- A push key for the controller of a laboratory chiller. It passes the finger's force to a small switch on the board behind.
- Datum: front face of the panel. The panel is 2 mm thick, with a 12.1 mm round hole for each key; holes are 14.5 mm apart.
- A 0.2 mm foil lies over the panel and the keys, so the key should end level with the face. It is glued to the panel only; over the keys it must stay free of glue, or they cannot travel.
- The switch has a 2.4 mm square head, 3 mm long, whose tip lies 2.2 mm behind the datum. Its body begins 6 mm behind.
- Travel is 0.25 mm, at up to 5 N. The switch returns the key.
- The key is put on its switch before the board is fitted from behind.
- Mains wiring runs in the same bay: the key must not feed a flame.
- Five per chiller, 10,000 a year.

At 10,000 a year a small mould pays, and it forms cap, flange and socket in one shot. The ABS is a flame-retardant grade because of the mains wiring nearby.

The key grips the switch by a 2.36 mm square socket, 0.04 mm under the head's size, so it stays on while the board is offered up. The socket is 1.6 mm deep and its floor bears on the head's tip, which sets the top level with the panel.

The cap is 11.5 mm across at its widest, about 0.3 mm clear of the hole all round. Behind the panel a 13.4 mm flange laps the hole by 0.65 mm a side. It stands 0.6 mm off the panel, so a key that comes loose can lift the foil no further than that. Neighbouring flanges clear each other by 1.1 mm.

A ring-shaped hollow parts the socket's boss from the skirt. It keeps the top at 1.5 mm and the skirt near 1.2 mm, and its sides taper for the core.

CAD program (FreeCAD, mm):

```python
"""Key."""

import FreeCAD as App
import Part
from FreeCAD import Vector

KEY_D = 11.5
KEY_Z = (-3.8, 0)
BOARD_GAP, SWITCH_TALL, STEM, KEY_FLANGE = 9.5, 7.3, 2.4, 13.4


def block(x, y, z):
    """A box between two values on each axis; a single number is a half width."""
    x, y, z = [(-v, v) if isinstance(v, (int, float)) else sorted(v) for v in (x, y, z)]
    return Part.makeBox(x[1] - x[0], y[1] - y[0], z[1] - z[0], Vector(x[0], y[0], z[0]))


def turned(*profile):
    """A round body from its (radius, z) profile."""
    points = [Vector(r, 0, z) for r, z in profile]
    face = Part.Face(Part.makePolygon(points + points[:1]))
    return face.revolve(Vector(0, 0, 0), Vector(0, 0, 1), 360)


(low, top), seat = KEY_Z, SWITCH_TALL - BOARD_GAP
key = turned((0, low), (2.3, low), (2.4, top - 1.5), (KEY_D / 2 - 1.3, top - 1.5), (KEY_D / 2 - 1.2, low),
             (KEY_FLANGE / 2, low), (KEY_FLANGE / 2, low + 1.2), (KEY_D / 2, low + 1.2), (KEY_D / 2 - 0.08, top), (0, top))  # the flange keeps it behind the panel
key = key.makeFillet(0.5, [e for e in key.Edges if e.CenterOfMass.z > top - 0.01])
key = key.cut(block(STEM / 2 - 0.02, STEM / 2 - 0.02, (low, seat)))  # presses on the switch's square head

result = key
Part.show(result)
```
